We need an end stop that is soft enough to spare a telescope's gearing. The moving telescope carries 0.5 J when it touches, and its motor keeps pushing with 86 N·m, on a lever of 97 mm.

The soft part goes round a steel post of 16 mm diameter and 20 mm height, which rises from a foot of 24 mm diameter. A flat metal flank, wider than the part is high, strikes it from the side. The foot stops that flank if the soft part gives too much. From first touch to a full stop there are 6 mm at most; after that the telescope's door strikes a box. The post can be moved to suit your width, up to 50 mm across.

It sits in vacuum, between −20 and +50 °C. One telescope a year has two.

Most of the work comes from the motor, not the motion: 86 / 0.097 = 0.89 kN, over about 5 mm, is 4.5 J, against 0.5 J on arrival. The part must therefore be firm as well as deep. I choose silicone of 80 Shore A, which stays elastic over the whole temperature range. It must be a low-outgassing grade, baked after moulding, and the adhesive must be low-outgassing too: in vacuum, ordinary silicone gives off vapours that settle on the telescope's lenses.

A plain ring works from whichever side it is hit and needs no alignment. It is 36 mm across and 20 mm high, as tall as the post. That puts 6 mm of rubber outside the 24 mm foot, so the whole permitted stroke is rubber before metal meets metal. The 16.1 mm bore slips over the post and leaves room for adhesive.

I estimate that a runaway uses 5.1 mm of the 6 mm; a drop test on a spare ring should confirm it. For two pieces, a simple turned mould is enough.

CAD program (CadQuery, mm):

```python
"""Buffer ring. z = 0 is the underside of the post's foot, which is 22 high."""

import cadquery as cq

BUFFER_D = 36
BUFFER_Z = (22, 42)
BUFFER_POST_D = 16

result = (
    cq.Workplane("XY", origin=(0, 0, BUFFER_Z[0]))
    .circle(BUFFER_D / 2)
    .circle((BUFFER_POST_D + 0.1) / 2)
    .extrude(BUFFER_Z[1] - BUFFER_Z[0])
)
```
